A parcel hangs from a drone's hook by this part, turns freely on it, and must come away by itself on the ground. The hook has a 9.4 mm bore; inside, 4 mm above its mouth, a sprung toe reaches in from one side and carries the load. Once the parcel stands, the hook must be able to sink 2.5 mm before its mouth meets the parcel's handle, which frees the toe. The hook may then lift away aslant. To load, the part is pushed up past the toe. It mounts in a 4.3 mm hole in the handle's 1.5 mm aluminium strip, reachable from below. The worst pull is 72 N. We need 40 a year, for outdoor use.

The shape is a mushroom: a head for the toe to catch, on a neck thin enough to leave the toe room. The head's underside stands 4 + 2.5 = 6.5 mm above the handle, which gives the hook its 2.5 mm of sink.

The head is 9 mm across in the 9.4 mm bore. Its full-width rim is only 0.6 mm thick, so it does not wedge when the hook leaves aslant. Above the rim a 45° cone pushes the toe aside during loading.

The neck is 4 mm. A 1.5 mm cross hole takes a pin to hold the stud while its nut is tightened; about 6.7 mm² remains there, so 72 N gives 11 MPa in pull. The toe, some 3.5 mm off centre, adds up to about 90 MPa of bending, which 303 carries.

A 7 mm foot seats on the strip, and an M4 thread below takes a lock nut. Stainless 303 turns well, resists rust and wears slowly under the toe.

The model, in CadQuery:

```python
"""Stud."""

import cadquery as cq

JAW_TOE = 4
SLACK = 2.5
STUD_D = 9
STUD_NECK_D = 4
STUD_HEAD_H = 3
STUD_RIM = 0.6
STUD_FOOT_D = 7
STUD_THREAD = 8
TOMMY_D = 1.5
HANDLE_T = 1.5


def turned(profile):
    """A round piece from its half section (radius, z)."""
    return cq.Workplane("XZ").polyline(profile).close().revolve(360, (0, 0, 0), (0, 1, 0))


STUD_HEAD = JAW_TOE + SLACK  # the head's underside, above the handle


def stud_head():
    """A cone that cams the toe aside, on a rim too thin to wedge in the hook."""
    r = STUD_D / 2
    return [(r, STUD_HEAD), (r, STUD_HEAD + STUD_RIM), (r - STUD_HEAD_H + STUD_RIM, STUD_HEAD + STUD_HEAD_H)]


neck, foot = STUD_NECK_D / 2, STUD_FOOT_D / 2
stud = turned([(0, -STUD_THREAD), (1.5, -STUD_THREAD), (2, 0.5 - STUD_THREAD), (2, -HANDLE_T), (1.5, -HANDLE_T), (1.5, 0),  # M4, with its relief
               (foot, 0), (foot, 1), (neck, 1), (neck, STUD_HEAD), *stud_head(), (0, STUD_HEAD + STUD_HEAD_H)])
tommy_hole = cq.Workplane("YZ", origin=(0, 0, STUD_HEAD / 2)).circle(TOMMY_D / 2).extrude(foot, both=True)
stud = stud.cut(tommy_hole)  # a pin holds it here while its nut is tightened

result = stud
```
